Rear support and cable duct between the deck and the heating head of a bench furnace; two slim posts further forward carry most of the weight. One per furnace, 400 a year.

Deck and head floor are 207 mm apart. x runs across and y to the rear, from the middle of a row of three countersunk M5 holes, the same in both plates, at x = −70, 0 and 70.

- Cable holes in both plates at x = ±53, y = 2. Their grommets have Ø22 flanges that stand 2 mm into the space between the plates.
- Two screw heads, Ø8.5 and 5 mm high, stand on the deck at x = ±20, y = 0.
- Room in depth: y = −17 to 16.5.

Heater leads at 230 V go up one side and thermocouple leads up the other; they must stay apart and out of reach. The deck is earthed, and the column must be too, as it is metal that can be touched. Ten kilograms on the head's front or rear edge pull or push the column with 116 N. It is in full view.

Support, cover and separation of the leads all need the same section from end to end, so this is an extrusion in 6063-T6. It is anodised black as a long bar, and only then sawn to 207 mm and tapped, because anodised threads would insulate it. Its M5 screws earth it through these bare threads, and their countersinks in the deck must be bare as well. The deck's designer is asked to mask these three countersinks, Ø11.2, or to cut them after the deck is anodised.

The outside is 150 x 32 mm with 2.5 mm walls. That leaves 27 mm inside, and the Ø22 grommet flanges, which sit 2 mm off centre, clear the rear wall by 0.5 mm. The depth also fits the room, with 1 mm free in front and 0.5 behind.

A 2.5 mm web in the middle makes two closed ducts, one for the heater leads and one for the sensor leads.

Three Ø9.8 screw ports are part of the section, at x = −70, 0 and 70. They are tapped M5, 15 mm deep at each end, so the column needs no feet or brackets. If one screw took the whole 116 N, it would see 116/14.2 = 8 MPa. The outer ports merge with the end walls and the middle one with the web, which leaves the ducts free for grommets and screw heads.

The model, in build123d:

```python
"""Column. An extrusion with three screw ports; its web parts the heater leads from the sensor leads."""

from build123d import *

def grid(xs, ys, centre=(0, 0)):
    return [(centre[0] + x, centre[1] + y) for x in xs for y in ys]


def row(pitch, count):
    return [pitch * (k - (count - 1) / 2) for k in range(count)]


UP = (0, 0, 1)
DOWN = (0, 0, -1)
ON_BASE = (Align.CENTER, Align.CENTER, Align.MIN)
PITCH = {3: 0.5, 4: 0.7, 5: 0.8, 6: 1.0}
END_THREAD = 15
DECK_TOP = 225
HEAD_Z = 429
SEAT_T = 3
HEAD_FLOOR_Z = HEAD_Z + SEAT_T
POST_L = HEAD_FLOOR_Z - DECK_TOP
COLUMN_W = 150
COLUMN_DEPTH = 32
COLUMN_R = 4
COLUMN_WALL, COLUMN_PORT_D, COLUMN_PORT_XS = 2.5, 9.8, row(70, 3)


def facing(places, way):
    """A location at each place, with its z along way."""
    return [Plane(origin=place, z_dir=way).location for place in places]


def holes(places, along, d, depth):
    with Locations(*facing(places, along)):
        Cylinder(d / 2, depth, align=ON_BASE, mode=Mode.SUBTRACT)


with BuildPart() as column:
    with BuildSketch():
        RectangleRounded(COLUMN_W, COLUMN_DEPTH, COLUMN_R)
        RectangleRounded(COLUMN_W - 2 * COLUMN_WALL, COLUMN_DEPTH - 2 * COLUMN_WALL, COLUMN_R - COLUMN_WALL, mode=Mode.SUBTRACT)
        Rectangle(COLUMN_WALL, COLUMN_DEPTH - COLUMN_WALL)
        with Locations(*grid(COLUMN_PORT_XS, (0,))):
            Circle(COLUMN_PORT_D / 2)
    extrude(amount=POST_L)
    holes([(x, 0, 0) for x in COLUMN_PORT_XS], UP, 5 - PITCH[5], POST_L)
    # Tapped after anodising: the screws earth the column through bare threads
    holes([(x, 0, 0) for x in COLUMN_PORT_XS], UP, 5, END_THREAD)
    holes([(x, 0, POST_L) for x in COLUMN_PORT_XS], DOWN, 5, END_THREAD)

result = column.part
```
